A small steel pendant of about 25 g hangs from the round rim of a wall clock and sways toward and away from the wall. The part to design carries it on the rim, which is 5 mm wire with a powder coat of 0.08 mm. All positions are from the wire's centre. A fixed rod runs across above, its underside 10.7 mm up; the wall is 16.9 mm behind. The pendant's 3.5 mm wire stem is joined below, on the room side. Users take the pendant off by hand with the clock off the wall, but lifting it straight up must not free it. Dry rooms; 4,000 a year.

The rod above can act as the catch, so a plain U with a long enough back leg needs no latch.

I fold a 6 × 2 mm strip of mild steel to a 3.5 mm inside radius. That gives 7 mm between the legs, so the coated wire has play and the hook can rock. Both legs run 6 mm straight below the bow. The top of the bow stands 4.6 mm above the wire's centre, so a straight lift ends at the rod after 6.1 mm. The back leg reaches 6.9 mm below the centre and is therefore still caught behind the wire: its end stops 6.9 - 6.1 = 0.8 mm below the centre, and the coated wire's top is 2.6 mm above it, so 3.4 mm of lift is lacking. Swinging the pendant far back frees it, which the wall prevents in use.

The stem is welded to the end of the front leg. The strip is laser cut and folded over a round former; soft steel takes a radius of 1.75 thicknesses easily. Leg corners are rounded 1.2 mm for fingers and paint. Nickel, brass and lacquer follow after welding.

CAD program (OpenSCAD, mm):

```openscad
/*
Hook. A strip folded over the rim, about X; the stem is welded to the end of its +Z leg.

Origin at the bow's centre, 0.9 mm below the wire's centre when hung; Y up, Z toward the room.
*/

$fn = 96;

SHEET = 2;  // the strip's thickness, enough for a knock
HOOK_W = 6;
HOOK_CORNER = 1.2;
HOOK_R = 3.5;
HOOK_LEG = 6;  // the back leg is too long to lift out under the rod above
OUTER_R = HOOK_R + SHEET;
eps = 0.01;

// A half-round bow with straight legs toward -X
module bow(r, leg) {
    circle(r);
    translate([-leg, -r]) square([leg, 2 * r]);
}

// The folded strip, seen along X
module profile() {
    difference() {
        bow(OUTER_R, HOOK_LEG);
        bow(HOOK_R, HOOK_LEG + eps);
    }
}

// The strip's outline seen along Z, with the corners of the leg ends rounded
module outline() {
    hull() {
        for (side = [-1, 1])
            translate([side * (HOOK_W / 2 - HOOK_CORNER), HOOK_CORNER - HOOK_LEG])
                circle(HOOK_CORNER);
        translate([-HOOK_W / 2, 0]) square([HOOK_W, OUTER_R + eps]);
    }
}

intersection() {
    rotate([90, 0, 90])
        linear_extrude(HOOK_W + 2 * eps, center = true) profile();
    linear_extrude(2 * (OUTER_R + eps), center = true) outline();
}
```
